On the free edge of a lantern's glass door, a 2 mm square upright bolt slides by 41 mm, and this part guides it. Taking the bolt's axis as datum, the door's rounded edge lies 1.68 mm to one side and the jamb's edge 1.6 mm behind. The part's lower end is 47 mm above the mouth of the socket that the bolt drops into; there the bolt's point may stray outward by at most 1.25 mm. The bolt has a tail that must not swing round into the doorway. The part also stops the door as it closes, against the jamb. A pull of 5 N on the shut door passes through it. One is fitted per lantern, 2,000 a year, and it is lacquered in place.

A square bolt in a square tube cannot turn far, so the tail needs no other stop. I use 3 mm square C260 brass tube with a 0.3 mm wall. Its 2.4 mm bore leaves the bolt 0.4 mm of play, room for lacquer, and lets it turn only 13 degrees.

The length follows from the play. With a guide of 23 mm, the point 47 mm below strays by 0.2 + 47 x 0.4 / 23 = 1.02 mm, inside the 1.25 mm allowed. At 15 mm it would stray 1.45 mm and miss the socket.

The outside fits its place as well: the tube's side stands 0.18 mm from the door's edge, a gap for solder, and its flat back comes 0.1 mm from the jamb, where it stops the door. Sawing to length and tumbling is all the work on it.

The model, in OpenSCAD:

```openscad
// Bolt guide.

$fn = 96;

TUBE = 3;
GUIDE = 23;
LATCH_WALL = 0.3;
LATCH_BORE = TUBE - 2 * LATCH_WALL;
length = GUIDE;

module rounded_square(size, r) {
    offset(r = r)
        square(size - 2 * r, center = true);
}

linear_extrude(height = length)
    difference() {
        rounded_square(TUBE, LATCH_WALL);
        square(LATCH_BORE, center = true);
    }
```
